This is the left half of the housing of one pole of a 63 A fuse base; a right half closes it at the middle plane for good. Heights run from the fuse axis, depths from the rail's face. The pole is 26.4 mm wide and clips on a 35 mm rail with 1 mm lips; its front passes a cover window 46 mm high. Inside it holds a thread plate 22.8 mm wide and 2 mm thick (front at 43), a flat foot contact (13.8 to 15.8) on a 16 mm disc spring 1.05 mm high, and, at heights of ±20.8, two steel cages, 14.6 mm wide and 9.6 mm high, whose backs start at a depth of 2.4. A strap 11 mm wide runs back from the plate to the upper cage; the foot contact reaches into the lower one. Each cage has a plastic guard 1.2 mm thick on its outer edge and an M5 screw with a 9.5 mm head, and over each screw a shield slides by 7 mm on two legs 1.5 mm thick. Three poles make a base, and three barbed pegs join each to the next. Only the middle pole holds the rail latch, 12 mm wide with wings 19 mm across, and its 4 mm coil spring. A cap pulls the plate forward with 300 N, and each cage may twist with 3 Nm. Live cages need over 6 mm of surface path to the rail. The contacts may reach 120 °C, and any plastic must be V0. We need 600,000 a year, and our moulds have no side slides.

Glass-filled nylon, PA6-GF30 V0, stands the heat and the lasting load. The shell is injection moulded and pulled across the pole, so the inner pockets open to the middle plane, most of them with 0.5° of draft. The grooves for the contacts flare by 0.4 mm there, to find the metal as the halves close.

The thread plate's groove leaves a side wall of 1.6 mm. Thick places are cored. The flank is recessed by 2.2 mm at mid-height, so that air can rise between neighbouring poles, and slots let it into the terminals.

Seven studs, 2 mm across and 8 mm long, locate the right half, and their tips are there to be welded. The joint would leave only 2.4 mm from cage to rail. Lips 0.9 mm thick therefore reach 4.5 mm across it and lengthen the path to 0.9 + 4.5 + 1.5 = 6.9 mm.

The rail hook's slot narrows from 1.6 to 0.9 mm, so the 1 mm lip wedges in it without play.

The part in FreeCAD (millimetres):

```python
"""Left shell."""

import FreeCAD as App
import Part
from FreeCAD import Vector
from math import radians, sin, sqrt, tan

PITCH = 26.4
HALF = PITCH / 2
DRAFT, PLAY, FIT, EDGE_R = 0.5, 0.1, 0.2, 0.3  # FIT: the room on each side of what lies in a drafted pocket
RECESS, FOOT, HOOK_REACH, HOOK_SLOTS = 35.5, 5.5, 1.8, (1.6, 0.9)  # slots: at the tip and at the root
END, NECK, WALL_TOP, WALL_BACK, WALL_FRONT = 30, 29.7, 31.3, 36.4, 37.8
SLOPE = [(0.7, END), (-FOOT, 24)]  # depth, height
HUMP = [(12.7, END), (14.3, 30.7), (19.5, 31.1), (25.3, 30.4), (26.2, NECK)]
FLANKS = [(-33, 9, 5.2, 36.6), (0, 11, 7.8, 31.9), (33, 9, 5.2, 36.6)]  # height, half width, depth from and to
NOSE, NOSE_EDGE, CROWN = 22.5, 53, 55.2
LABEL_X, LABEL_Y, LABEL_RISE = 8.9, 17.5, 0.2
VENTS, VENT_FIRST, VENT_PITCH, VENT_W, VENT_FOOT, VENT_STEP, VENT_TOP = 4, 12.6, 4.8, 1.7, 14.2, 0.5, 27.1
WINDOWS = [(47.4, 17.5, 0), (47.4, -17.5, 0), (3.2, 0, 90)]  # depth, height, angle
WINDOW_L, WINDOW_W, WINDOW_DEEP = 7.2, 2.8, 1.5
SOCKET_L = 5.6
SOCKET_W = 2.4
SOCKET_DEEP = 6
STUDS = [(7.2, -13), (7.2, 0), (7.2, 13), (35.4, 27.8), (35.4, -27.8), (46.4, 14.1), (46.4, -14.1)]  # depth, height
STUD_D = 2
STUD_L = 8
BOSS_D = 4
OVERLAP, OVERLAP_T, OVERLAP_LOW, SEAM_LEAD = 4.5, 0.9, 11, 0.4
SEAT, SEAT_R, SEAT_RIM_R = 52.5, 13.5, 14.5
WELL_R, WELL_FLOOR, THROAT_R = 12, 45, 11.7
WELL_RIBS = [(-13.3, -10.9), (-9.7, -7.6), (-6.4, 6.4), (7.6, 12.1)]  # the gaps between them, from and to
CAP_R, GAUGE_R, GAUGE_TOP = 9.4, 8.3, 26
STRIP = 2
BEND_R = 1.6
PLATE, PLATE_W, PLATE_LOW = 43, 22.8, 12.5  # PLATE: the depth of its front face
NOTCH_R = 11.1  # how far the notch in the thread plate reaches from the fuse axis
STRAP_W, STRAP_Y, STRAP_NECK, FOOT_ROOT = 11, 13.5, 19.5, 12.8
TONGUE = 13.8
TONGUE_W = 9.2
DISC_D = 16
DISC_H = 1.05
DISC_SEAT = TONGUE - DISC_H
SCREW_Y = 20.8
SCREW_L = 16.7
HEAD_D = 9.5
HEAD_H = 3
HEAD_R = 8
CAGE_T = 2
CAGE_IN = 10.6
CAGE_H = 9.6
WIRE_ROOM = 9.4
COMB_ROOM = 1.7
DRIVER_D = 6.4
GUARD_T = 1.2
APRON = 8.2
MOUTH_X, MOUTH_VEE, MOUTH_TO, FUNNEL, SLOT_X, SLOT_TO, THROAT, LEAD_IN = 4.7, 1.2, 20.5, 2.3, 2, 33, 29.2, 0.9
BRIDGE_TOP, BRIDGE_T, BRIDGE_GAP = 30.3, 1.5, 0.2
TIP = TONGUE + STRIP + COMB_ROOM
SHOULDER = TIP + SCREW_L + HEAD_H - HEAD_R + sqrt(HEAD_R**2 - DRIVER_D**2 / 4)  # where the head's dome meets the driver's hole
CAGE_FLOOR = TONGUE - WIRE_ROOM
CAGE_X = CAGE_IN / 2 + CAGE_T
CAGE_BACK = CAGE_FLOOR - CAGE_T
CAGE_TOP = SCREW_Y + CAGE_H / 2
SHIELD_BACK = WALL_FRONT + PLAY
BUTTON_Y = 21.3
BUTTON_R = 4.1
LEG_T = 1.5
LEG_IN = 7.2
LEG_OUT = 10.2
LEG_END = 8.8
RIB_W = 1.6
RIB_H = 2.9
RIB_END = 14
SHIELD_TRAVEL = 7
BARB = 0.8
BARB_H = 1.5
DETENT = 0.3
RAMP = 1.2
GUIDE_X, GUIDE_FRONT = 11.3, 40.6  # the shells' guides reach out under the shield, and hold its pads when it is open
LATCH_W = 12
LATCH_ROOT = 17.5
LATCH_SLOTS = (1.4, 0.7)
LATCH_TRAVEL = 2.7
LATCH_BACK = -4
WING_X = 9.5
WING_TOP = 19.2
WING_H = 2.5
SPRING_D = 4
SPRING_Z, SPRING_SEAT = LATCH_BACK + SPRING_D / 2 + PLAY / 2, WING_TOP + WING_H + LATCH_TRAVEL + PLAY
POCKET_X, STRAP_X = CAGE_X + FIT, STRAP_W / 2 + FIT
POCKET_LOW, POCKET_TOP, HEAD_ROOM = CAGE_TOP - CAGE_H - FIT, CAGE_TOP + PLAY + GUARD_T + FIT, SHOULDER - 0.75
CORE_X, ROOM_X, ROOM_BACK, GUIDE_END = 11.7, 9.6, 17.1, NOSE + SHIELD_TRAVEL
SOCKET_X, LEG_SLOT = HALF - WINDOW_DEEP - SOCKET_DEEP, SHIELD_BACK + LEG_T + FIT
END_POCKETS = [
    (CAGE_BACK, SLOT_TO, POCKET_LOW, POCKET_TOP, POCKET_X, 0, SEAM_LEAD),  # cage and guard
    (CAGE_FLOOR - APRON - 2 * FIT, CAGE_FLOOR, CAGE_TOP - PLAY, POCKET_TOP, POCKET_X),  # guard's apron
    (SLOT_TO - 1, HEAD_ROOM, POCKET_LOW, CAGE_TOP + FIT, POCKET_X),  # screw's head
    (ROOM_BACK, HEAD_ROOM, 14.5, POCKET_LOW + 1, STRAP_X),  # air from the vents, between the cage's guides
    *[(z0, z1, SCREW_Y, END - 1.5, STRAP_X) for z0, z1 in ((CAGE_BACK + 0.8, TONGUE - 1.3), (ROOM_BACK, SLOT_TO - 1))],  # under the mouths' rims
    (CAGE_FLOOR - 1, SLOT_TO + 1.5, SCREW_Y - 2.8, SCREW_Y + 2.8, 8.6),  # coring beside the cage
    (CAGE_BACK + PLAY, CAGE_FLOOR, POCKET_LOW + FIT, SCREW_Y + 3, CORE_X - 0.6), (34.6, WALL_BACK, POCKET_LOW + FIT, SCREW_Y - 3, CORE_X),
    (WALL_FRONT, LEG_SLOT + RIB_H, RIB_END - 0.3, GUIDE_END + 1, LEG_IN + RIB_W + FIT),  # ribs of the shield's legs
    (44, 51.3, 16.1, 21.1, SOCKET_X),  # behind the peg's catch
    (48.6, 51.3, 13.2, 15, CORE_X), (44, 51.3, 19.9, 21.1, CORE_X),  # coring of the nose
    (5.8, DISC_SEAT - 2, 0.7, 6.4, DISC_D / 2), (5.8, DISC_SEAT - 1.4, 7.8, 14.2, ROOM_X - 0.4),  # between the ribs under the disc spring
    (1.3, 4.4, 4.2, 9.8, CORE_X), (3.2, 4.5, 9, 14.6, CORE_X - 0.2),  # coring behind the well
]
POCKETS = END_POCKETS + [(z0, z1, -y1, -y0, *rest) for z0, z1, y0, y1, *rest in END_POCKETS] + [
    (TONGUE - 0.5, TONGUE + STRIP + FIT, -FOOT_ROOT - 2 * FIT, STRAP_X, STRAP_X, SEAM_LEAD),  # foot contact, which gives with its spring
    (TONGUE - FIT, TONGUE + STRIP + FIT, -POCKET_LOW - 1, -FOOT_ROOT + 1, TONGUE_W / 2 + FIT, SEAM_LEAD),  # its tongue
    (PLATE - STRIP - FIT, PLATE + PLAY, -PLATE_LOW - FIT, STRAP_Y - BEND_R + FIT, PLATE_W / 2 + FIT, SEAM_LEAD, SEAM_LEAD / 2),  # thread plate
    (TONGUE - FIT, PLATE + FIT, STRAP_Y - FIT, STRAP_Y + STRIP + FIT, STRAP_X, 0, SEAM_LEAD),  # load strap
    (TONGUE - FIT, STRAP_NECK, STRAP_Y, POCKET_LOW + 1.2, STRAP_X), (LEG_SLOT - 1, PLATE + FIT, GAUGE_R, STRAP_Y + 1, STRAP_X),  # strap's bends
    (WALL_FRONT, LEG_SLOT, -GUIDE_END - 1, GUIDE_END + 1, LEG_OUT + 0.15),  # shields' legs
    *[(ROOM_BACK, WALL_BACK, y0, y1, ROOM_X) for y0, y1 in WELL_RIBS],  # between the well's ribs
    (ROOM_BACK, WALL_BACK, -11.5, -9, 3), (ROOM_BACK, WALL_BACK, -8, 8, 5),  # the ribs' tips centre the gauge sleeve
    (DISC_SEAT, ROOM_BACK + 1, 9.6, WELL_RIBS[-1][1], ROOM_X),  # coring between the foot contact and the strap
    (33.6, WALL_BACK, *WELL_RIBS[2], CORE_X), (1.3, 4.6, -5, 5, SOCKET_X),  # coring, and behind the rear peg's catch
    (-FOOT - 1, LATCH_BACK + 0.15, -END - 1, -RECESS / 2 + 1, LATCH_W / 2 + FIT),  # latch's tail
    (LATCH_BACK - 1, 0.15 - LATCH_SLOTS[1], -WING_TOP - 1, -RECESS / 2 + 1, LATCH_W / 2 + FIT),  # its head
    (LATCH_BACK - 0.15, 0.15 - LATCH_SLOTS[1], -SPRING_SEAT, PLAY - WING_TOP, WING_X + FIT),  # its wings, between two stops
    (LATCH_BACK, SPRING_Z + SPRING_D / 2 + 0.15, -SPRING_SEAT, -LATCH_ROOT + FIT, SPRING_D / 2 + 1.5),  # its spring
    (-2.6, 1, -END + 1.7, -CAGE_TOP - 0.5, CORE_X),  # coring of the foot
]
HOOK_CORING = [(-4.1, 19.2), (0.2, 19.2), (0.2, 24.2), (-3.4, 24.2), (-4.1, 23.5)]


def side(z, y, left=0):
    """Side view: depth, height, and the distance from the seam to the left."""
    return Vector(-left, y, z)


def polygon(points):
    """A closed outline with sharp corners."""
    return Part.makePolygon([*points, points[0]])


def rounded(points, radii):
    """A closed outline with a radius, or 0, for each corner."""
    corners = []
    for k, (p, r) in enumerate(zip(points, radii)):
        a = (points[k - 1] - p).normalize()
        b = (points[(k + 1) % len(points)] - p).normalize()
        half_angle = a.getAngle(b) / 2
        reach = r / tan(half_angle)
        corners.append((p + a * reach, p + (a + b).normalize() * (r / sin(half_angle) - r), p + b * reach))
    edges = []
    for k, (start, middle, end) in enumerate(corners):
        if radii[k]:
            edges.append(Part.Arc(start, middle, end).toShape())
        edges.append(Part.LineSegment(end, corners[(k + 1) % len(corners)][0]).toShape())
    return Part.Wire(edges)


def panel(z0, z1, y0, y1, r, left):
    """A rectangle with round corners in the side view."""
    return rounded([side(z0, y0, left), side(z1, y0, left), side(z1, y1, left), side(z0, y1, left)], [r] * 4)


def slot(a, b, across):
    """A slot round the centres a and b of its ends; across: from a centre to the long side."""
    tip = (b - a).normalize() * across.Length
    return Part.Wire([
        Part.LineSegment(a + across, b + across).toShape(),
        Part.Arc(b + across, b + tip, b - across).toShape(),
        Part.LineSegment(b - across, a - across).toShape(),
        Part.Arc(a - across, a - tip, a + across).toShape(),
    ])


def drafted(outline, amount, taper=DRAFT):
    """Extrude an outline in the side view to the left; it narrows if the taper is positive."""
    end = outline.makeOffset2D(-amount * tan(radians(taper)), 2).Wires[0]
    return Part.makeLoft([outline, end.translated(Vector(-amount, 0, 0))], True, True)


def block(z0, z1, y0, y1, reach, taper=DRAFT):
    """A box that narrows from the seam to the left."""
    inset = reach * tan(radians(taper))
    wedge = Part.makeWedge(y0, 0, z0, z0 + inset, y0 + inset, y1, reach, z1, z1 - inset, y1 - inset)
    return wedge.rotated(Vector(0, 0, 0), Vector(0, 0, 1), 90)


def pocket(z0, z1, y0, y1, reach, lead_z=0, lead_y=0):
    """A lead flares it at the seam, so that it finds its loose piece as the halves close."""
    room = block(z0, z1, y0, y1, reach)
    if lead_z or lead_y:
        room = room.fuse(block(z0 - lead_z, z1 + lead_z, y0 - lead_y, y1 + lead_y, 2 * SEAM_LEAD, 30))
    return room


def shell_outside():
    """The left half of a pole, before it is hollowed."""
    profile = HUMP + [(WALL_BACK, NECK), (WALL_BACK, WALL_TOP), (WALL_FRONT, WALL_TOP), (WALL_FRONT, NOSE), (NOSE_EDGE, NOSE)]
    upper = [side(z, y) for z, y in profile]
    lower = [side(z, -y) for z, y in reversed(profile)]
    rail, hook = RECESS / 2, RECESS / 2 - HOOK_REACH
    foot = [HUMP[0], *SLOPE, (-FOOT, hook), (-HOOK_SLOTS[0], hook), (-HOOK_SLOTS[1], rail), (0, rail),
            (0, -rail), (-FOOT, -rail), (-FOOT, -END), (HUMP[0][0], -END)]
    outline = Part.Wire([
        *Part.makePolygon(upper[:2]).Edges,  # terminal housing
        Part.Arc(*upper[1:4]).toShape(),
        *Part.makePolygon(upper[3:]).Edges,
        Part.Arc(side(NOSE_EDGE, NOSE), side(CROWN, 0), side(NOSE_EDGE, -NOSE)).toShape(),
        *Part.makePolygon(lower[:-3]).Edges,
        Part.Arc(*lower[-4:-1]).toShape(),
        *Part.makePolygon(lower[-2:]).Edges,
        *Part.makePolygon([side(z, y) for z, y in reversed(foot)]).Edges,
    ])
    half = drafted(outline, HALF)

    sections = []
    for y, x, z0, z1 in FLANKS:  # bellied flank: it leaves a chimney between the poles
        sections.append(polygon([Vector(-x, y, z0), Vector(-x, y, z1), Vector(-x - 5, y, z1 + 0.1), Vector(-x - 5, y, z0 - 4.5)]))
    half = half.cut(Part.makeLoft(sections, True, False, False, 8))
    half = half.makeFillet(EDGE_R, [e for e in half.Edges if e.CenterOfMass.x < -HALF + 0.001])

    # raised label fields
    nose_r = (NOSE**2 + (CROWN - NOSE_EDGE)**2) / (2 * (CROWN - NOSE_EDGE))
    corner = CROWN + LABEL_RISE - nose_r + sqrt(nose_r**2 - LABEL_Y**2)
    back = Part.makePolygon([side(corner, -LABEL_Y), side(CROWN - 5, -LABEL_Y), side(CROWN - 5, LABEL_Y), side(corner, LABEL_Y)])
    bow = Part.Arc(side(corner, LABEL_Y), side(CROWN + LABEL_RISE, 0), side(corner, -LABEL_Y)).toShape()
    label = drafted(Part.Wire([*back.Edges, bow]), LABEL_X)
    guides = block(WALL_FRONT - 0.5, GUIDE_FRONT, -GUIDE_END, GUIDE_END, GUIDE_X)  # guides for the shields
    half = half.fuse(label).fuse(guides).removeSplitter()

    for k in range(VENTS):  # vents
        z, low, r = VENT_FIRST + k * VENT_PITCH, VENT_FOOT + k * VENT_STEP, VENT_W / 2
        for s in (1, -1):
            vent = slot(side(z, s * (low + r), STRAP_X - PLAY), side(z, s * (VENT_TOP - r), STRAP_X - PLAY), Vector(0, 0, r))
            half = half.cut(drafted(vent, 6, -2 * DRAFT))

    # windows for the pegs' collars
    reach = (WINDOW_L - WINDOW_W) / 2
    window = Part.Face(slot(side(-reach, 0, HALF), side(reach, 0, HALF), Vector(0, WINDOW_W / 2, 0))).extrude(Vector(WINDOW_DEEP, 0, 0))
    # sockets for their legs
    socket = drafted(panel(-SOCKET_L / 2, SOCKET_L / 2, -SOCKET_W / 2, SOCKET_W / 2, PLAY, SOCKET_X), SOCKET_DEEP, -DRAFT)
    for z, y, angle in WINDOWS:
        for room in (window, socket):
            half = half.cut(room.rotated(Vector(0, 0, 0), Vector(1, 0, 0), angle).translated(side(z, y)))
    return half


def mouth(y, more=0):
    """Wire mouth, comb mouth and the slot over the screw. The comb mouth narrows inward and stops a finger."""
    back, to = CAGE_FLOOR - 0.2, MOUTH_TO + more
    points = [(1, back - MOUTH_VEE / MOUTH_X), (1, SLOT_TO + 0.1), (-SLOT_X, SLOT_TO), (-SLOT_X, to + 0.3), (-MOUTH_X, to),
              (-MOUTH_X, back + MOUTH_VEE)]
    return rounded([Vector(x, y, z) for x, z in points], [1.1 if x < 0 else 0 for x, z in points])


def terminal_room():
    """What is hollow alike at the upper and the lower end of a shell."""
    room = Part.Face(mouth(POCKET_TOP - 1)).extrude(Vector(0, WALL_TOP - POCKET_TOP + 1, 0))
    rim = mouth(WALL_TOP, FUNNEL).makeOffset2D(LEAD_IN, 2).Wires[0]
    room = room.fuse(Part.makeLoft([mouth(THROAT), rim], True, True))

    # the bridge covers the tongue's end, and lies back from both its faces
    front = TONGUE + STRIP - PLAY
    bridge = panel(front - BRIDGE_T, front, POCKET_TOP - 1, BRIDGE_TOP, 0.6, BRIDGE_GAP)
    room = room.cut(drafted(bridge, MOUTH_X + LEAD_IN, -DRAFT))

    # channel for the shield's button
    button = slot(Vector(0, BUTTON_Y, WALL_FRONT), Vector(0, BUTTON_Y + 4, WALL_FRONT), Vector(BUTTON_R + PLAY, 0, 0))
    channel = Part.Face(button).extrude(Vector(0, 0, CROWN - WALL_FRONT + 1))

    # the screwdriver passes, the screw's head doesn't
    hole, head = SCREW_Y + DRIVER_D / 2, SCREW_Y + HEAD_D / 2 + PLAY
    profile = [(SCREW_Y, SLOT_TO), (head, SLOT_TO), (head, HEAD_ROOM + 0.05), (hole, SHOULDER), (hole, LEG_SLOT), (SCREW_Y, LEG_SLOT)]
    screw = Part.Face(polygon([Vector(0, y, z) for y, z in profile])).revolve(Vector(0, SCREW_Y, 0), Vector(0, 0, 1), 360)

    # track of the shield's barb: a detent at each end, then a stop
    deep, ridge = -LEG_OUT - BARB - PLAY, -LEG_OUT - BARB + DETENT
    shut, wide = LEG_END + BARB_H, LEG_END + SHIELD_TRAVEL
    profile = [(-LEG_IN, LEG_END - 1), (-LEG_IN, wide + BARB_H), (deep, wide + BARB_H), (deep, wide + 0.7), (ridge, wide + 0.7 - RAMP),
               (ridge, shut - FIT + RAMP), (deep, shut - FIT), (deep, LEG_END - 1)]
    track = Part.Face(polygon([Vector(x, y, SHIELD_BACK) for x, y in profile])).extrude(Vector(0, 0, LEG_T + PLAY))
    return room.multiFuse([channel, screw, track]).removeSplitter()


def shell():
    """The left half of a pole, hollowed from the seam."""
    half, rooms, upper = shell_outside(), [pocket(*row) for row in POCKETS], terminal_room()
    lower = upper.mirror(Vector(0, 0, 0), Vector(0, 1, 0))
    for room in (*rooms, upper, lower):
        half = half.cut(room)

    # bosses for the studs behind the well
    length = STUD_L + 1.5
    root_r = BOSS_D / 2 + length * tan(radians(DRAFT))
    half = half.multiFuse([Part.makeCone(BOSS_D / 2, root_r, length, side(z, y), Vector(-1, 0, 0)) for z, y in STUDS[:3]]).removeSplitter()

    half = half.cut(Part.makeCylinder(DISC_D / 2 + PLAY, DISC_H, Vector(0, 0, DISC_SEAT)))  # seat of the disc spring
    half = half.cut(drafted(polygon([side(z, y) for z, y in HOOK_CORING]), CORE_X - 0.4))

    # gauge sleeve's seat, cap's guide, room for the lip round the thread plate's hole, and the flat seat round the well
    floor, lip, rim = TONGUE + STRIP / 2, NOTCH_R + 0.2, CROWN + 0.5  # the foot contact stands proud of the floor
    profile = [(0, floor), (GAUGE_R, floor), (GAUGE_R, GAUGE_TOP), (CAP_R, GAUGE_TOP), (CAP_R, WALL_FRONT), (lip, LEG_SLOT + 0.3), (lip, PLATE),
               (THROAT_R, PLATE), (THROAT_R, SEAT), (SEAT_R, SEAT), (SEAT_RIM_R, rim), (0, rim)]
    half = half.cut(Part.Face(polygon([Vector(x, 0, z) for x, z in profile])).revolve(Vector(0, 0, 0), Vector(0, 0, 1), 360))

    sections = []
    for z, fullness in ((WELL_FLOOR, 1.8), (SEAT, sqrt(0.5))):  # the well: squarish at its floor, round at its mouth
        edges = []
        for x, y in ((WELL_R, WELL_R), (-WELL_R, WELL_R), (-WELL_R, -WELL_R), (WELL_R, -WELL_R)):
            curve = Part.BezierCurve()
            curve.setPoles([Vector(x, 0, z), Vector(x, y, z), Vector(0, y, z)])
            curve.setWeight(2, fullness)
            edges.append(curve.toShape())
        sections.append(Part.Wire(edges))
    return half.cut(Part.makeLoft(sections, True, True))


def overlaps():
    """Two lips cross the seam and lengthen the creepage from cage to rail; the lower one also seats the latch's spring"""
    top = CAGE_TOP - PLAY
    upper = block(CAGE_BACK - OVERLAP_T, CAGE_BACK, OVERLAP_LOW, top, OVERLAP)
    lower = block(CAGE_BACK - OVERLAP_T, CAGE_BACK, -top, -OVERLAP_LOW, OVERLAP)
    seat = block(LATCH_BACK + 0.15, CAGE_BACK, -top, -SPRING_SEAT, OVERLAP)
    return upper.multiFuse([lower, seat]).removeSplitter().mirror(Vector(0, 0, 0), Vector(1, 0, 0))


half, lips = shell(), overlaps()
studs = [Part.makeCylinder(STUD_D / 2, STUD_L, side(z, y), Vector(1, 0, 0)) for z, y in STUDS]

result = half.multiFuse([lips, *studs]).removeSplitter()
Part.show(result)
```
